- Two of these hold the two cheeks of a sprung wheel carrier parallel and in line, with a mounting plate between.
- Datum: the far cheek's inner face. The near cheek's inner face is at 132 mm.
- The mounting plate lies from 88 to 96 mm and has 10 mm holes; a separate sleeve, 14 mm outside and 10.2 inside, fills the rest.
- Each cheek has a 10 mm pocket, 3 mm deep, with a 6.6 mm hole behind it.
- The wheel between the cheeks leaves 9 mm of radius round the tie's axis.
- At peak drive the plate loads one tie with up to 640 N crosswise.
- Volume: 400 a year.

Spacing and alignment both have to come from this one piece, so I turn it from 14 mm bright mild steel bar and leave the outside as drawn.

A shoulder at 88 mm seats the plate. From there a 9.96 mm pilot runs on through plate and sleeve and 2.5 mm into the near cheek's pocket. A short pilot at the other end does the same for the far cheek. The pockets are 3 mm deep, so the faces meet before the pilots bottom.

An M6 thread in each end lets a screw draw each cheek tight. The near screw clamps sleeve, plate and shoulder into one stack. The plate's load gives 640 × 40 × 92 / 132 = 17.8 N m. Over the clamped 14 mm section that is 66 MPa, and the 10 mm core alone would see 184 MPa, still below yield. At 14 mm across it clears the wheel by 2 mm.

The part in FreeCAD (millimetres):

```python
"""Tie. From the far cheek's inner face. Its pilots line up both cheeks and the plate between them"""

import FreeCAD as App
import Part
from FreeCAD import Vector

Z = Vector(0, 0, 1)
PITCH = {3: 0.5, 4: 0.7, 5: 0.8, 6: 1, 8: 1.25}  # ISO metric coarse
LEAD_IN = 0.5
SLIP = 0.04  # play of a pilot or sliding seat, off the shaft
CHEEK_Y = 66
TIE_D = 14
TIE_PILOT = 10
TIE_PILOT_L = 2.5
MOUNT_Y = -22


def drilled(shape, points, out, d, depth):
    """Holes that open toward out."""
    return shape.cut([Part.makeCylinder(d / 2, depth, p, -out) for p in points])


def tapped(shape, points, out, m, depth):
    """Blind threads, the core hole three pitches deeper."""
    shape = drilled(shape, points, out, m, depth)
    return drilled(shape, points, out, round(m - PITCH[m], 1), depth + 3 * PITCH[m])


def turned(steps):
    """Stacks steps (d, from z, to z) with chamfered ends."""
    rods = [Part.makeCylinder(d / 2, z1 - z0, Vector(0, 0, z0)) for d, z0, z1 in steps]
    body = rods[0].multiFuse(rods[1:]).removeSplitter().Solids[0]
    ends = (steps[0][1], steps[-1][2])
    rims = [e for e in body.Edges if any(abs(e.CenterOfMass.z - z) < 1e-4 for z in ends)]
    return body.makeChamfer(LEAD_IN, rims)


shoulder, end = CHEEK_Y - MOUNT_Y, 2 * CHEEK_Y + TIE_PILOT_L
part = turned([(TIE_PILOT - SLIP, -TIE_PILOT_L, 0), (TIE_D, 0, shoulder), (TIE_PILOT - SLIP, shoulder, end)])
part = tapped(part, [Vector(0, 0, -TIE_PILOT_L)], -Z, 6, 13)
part = tapped(part, [Vector(0, 0, end)], Z, 6, 13)

result = part
Part.show(result)
```
